- Needed: the closing rib for each end of a solar drone's aileron, 8 a year.
- Datum: nose of the wing section; y aft, z up, mm.
- Outer shape, where the aileron lies: upper surface from (167.5, 22.5) to (295, 2.3) on a 1550 radius; lower surface straight, rising aft at 2.2° through (165, -6.2).
- Front neighbour: the aileron's spar, whose rear face starts on top at y = 167.5 and leans aft by 18° going down.
- Rear neighbour: the trailing edge, joined on a slope from y = 295 on top to y = 275 underneath.
- A 12 mm tube along the aileron, centred at (188, 7.3), ends against the inner face.
- Thin skin and film are stretched over the edges.
- The inboard end swings past the fixed wing with a 2 mm gap.
- Load: air load from half a bay, and knocks in handling.

This rib closes a box, so it stays solid: no hole for the tube, which stops against its face, and no lightening. With only four in an aircraft the extra wood hardly shows, and a full web resists the inward pull of skin and film at a free end.

It is 2 mm spruce with a plain outline, cut on the laser. The front edge leans by 18° to lie flat on the spar. The rear is cut on the 20 mm slope of the trailing edge, which gives a longer glue line than a square butt where the section is only a few millimetres high.

At 2 mm it adds little to the aileron's length, and nothing stands out from its outer face to close the gap beside the fixed wing.

The part in CadQuery (millimetres):

```python
"""Aileron end rib."""

import math
import cadquery as cq

WING_UPPER = [(4, 40), (28, 24), (85, 13.5), (400, 18.8), (1550, 5.45)]  # radius and turn of each arc, from the nose
WING_LOWER = [(4, 52), (16, 25), (130, 10), (500, 5.2)]
RIB_T = 2
EDGE_Y = 295
SCARF = 20  # length of the glue joint between a rib and its trailing edge
HINGE_Y, HINGE_GAP, HINGE_SPAR_T, AILERON_BEVEL = 165, 1, 2, 18


def sin(degrees):
    return math.sin(math.radians(degrees))


def cos(degrees):
    return math.cos(math.radians(degrees))


def tan(degrees):
    return math.tan(math.radians(degrees))


def solve(function, low, high):
    """Where a function that changes sign between low and high is zero."""
    rising = function(high) > function(low)
    for _ in range(50):
        middle = (low + high) / 2
        low, high = (low, middle) if (function(middle) > 0) == rising else (middle, high)
    return middle


class Aerofoil:
    """A section of tangent arcs that run out straight. s is measured round it from the nose, positive over the top."""

    def __init__(self, upper, lower):
        self.arcs = {1: upper, -1: lower}

    def point(self, s):
        side, y, z, heading, left = 1 if s >= 0 else -1, 0, 0, 90, abs(s)
        for radius, turn in self.arcs[side]:
            turn = min(turn, math.degrees(left / radius))
            y += radius * (sin(heading) - sin(heading - turn))
            z += radius * (cos(heading - turn) - cos(heading))
            heading, left = heading - turn, left - radius * math.radians(turn)
        return y + left * cos(heading), side * (z + left * sin(heading))

    def s(self, y, side=1):
        return side * solve(lambda s: self.point(side * s)[0] - y, 0, 400)

    def at(self, y, side=1):
        return self.point(self.s(y, side))

    def bevelled(self, y, bevel):
        """Where a face that starts on top at y and leans back by bevel meets the underside."""
        return solve(lambda low: low - y - (self.at(y)[1] - self.at(low, -1)[1]) * tan(bevel), y - 1, y + 30) if bevel else y


WING = Aerofoil(WING_UPPER, WING_LOWER)
AILERON_Y = HINGE_Y + HINGE_GAP / 2
AILERON_RIB_Y = AILERON_Y + HINGE_SPAR_T

thickness = RIB_T

# Over the aileron the top is a single arc and the underside is straight
result = (
    cq.Workplane("YZ")
    .moveTo(*WING.at(AILERON_RIB_Y))
    .threePointArc(WING.at((AILERON_RIB_Y + EDGE_Y) / 2), WING.at(EDGE_Y))
    .lineTo(*WING.at(EDGE_Y - SCARF, -1))
    .lineTo(*WING.at(WING.bevelled(AILERON_RIB_Y, AILERON_BEVEL), -1))
    .close()
    .extrude(thickness / 2, both=True)
)
```
